Some air-bearing pads of a measuring machine are pressed on to their track by springs, and this part carries the force from the springs to the pad while letting the pad tilt. Measured from the centre of tilt, the pad offers a 118 degree cone for an 8 mm ball, in a socket 8.2 wide, with an O-ring 7.5 x 1 at +0.95 to retain it; a cup behind it has a 16.5 mm bore from 4.5 to its floor at 15, and an 8.1 mm hole on to its end at 22.5, with six disc springs (16 outside, 8.2 inside) on that floor, 4.95 high at their working 300 N. The part must stay in the cup when the pad is off and show the fitter when the springs have reached 300 N; 1400 are needed a year.

Three jobs lie on one axis, so this is a single turned pin, 29 mm long, in 42CrMo4 with a hardened ball.

The ball is 8 mm, with a 7.6 mm neck behind it where the O-ring snaps in. Then comes a collar from 6 to 10.05, whose back face leaves exactly the springs' 4.95 mm to the cup's floor. At 16.4 mm across it has 0.1 of play in the bore, so it also guides the front end.

The 8 mm stem centres the springs, and runs through the hole in the cup's floor as the second guide. It ends at 25, past the cup, with a groove for a circlip.

The circlip keeps the pin in the cup. Its seat is placed so that it stands 0.3 mm off the cup's end when the springs give 300 N, a gap that the fitter can check with a feeler.

The part in FreeCAD (millimetres):

```python
"""Ball plunger."""

import FreeCAD as App
import Part
from FreeCAD import Vector

BALL_D = 8
BALL_NECK = (7.6, (0.4, 3))
CUP_BORE = 16.5
CUP_Z = (4.5, 15, 22.5)
STEM_D = 8
STEM_L = 25
DISCS = 6
DISC_FITTED = 0.825
CUP_SLACK = 0.3
COLLAR_Z = (6, CUP_Z[1] - DISCS * DISC_FITTED)
CIRCLIPS = {10: (9.6, 1, 15), 8: (7.6, 0.8, 12)}  # groove, thickness, outside
UP = Vector(0, 0, 1)


def rectangle(u, v):
    return [(u[0], v[0]), (u[1], v[0]), (u[1], v[1]), (u[0], v[1])]


def turned(profile):
    """Revolves corners (radius, z) about the z axis."""
    points = [Vector(r, 0, z) for r, z in profile]
    face = Part.Face(Part.makePolygon(points + points[:1]))
    return face.revolve(Vector(0, 0, 0), UP, 360)


def ball_end(shank):
    """A ball with the neck behind it; shank is the outline that follows, as (radius, z)."""
    neck, (start, end) = BALL_NECK
    ball = Part.makeSphere(BALL_D / 2, Vector(0, 0, 0), UP, -90, 0, 360)
    pin = turned([(0, 0), (BALL_D / 2, 0), (BALL_D / 2, start), (neck / 2, start), (neck / 2, end), (BALL_D / 2, end), *shank, (0, shank[-1][1])])
    return ball.fuse(pin).removeSplitter()


COLLAR_D, STEM_GROOVE = CUP_BORE - 0.1, (CUP_Z[2] + CUP_SLACK - 0.1, CUP_Z[2] + CUP_SLACK + CIRCLIPS[STEM_D][1])

r, (under, over) = STEM_D / 2, COLLAR_Z
plunger = ball_end([(BALL_D / 2, under), (COLLAR_D / 2, under), (COLLAR_D / 2, over), (r, over), (r, STEM_L - 0.5), (r - 0.5, STEM_L)])
plunger = plunger.cut(turned(rectangle((CIRCLIPS[STEM_D][0] / 2, STEM_D), STEM_GROOVE)))  # DIN 471

result = plunger
Part.show(result)
```
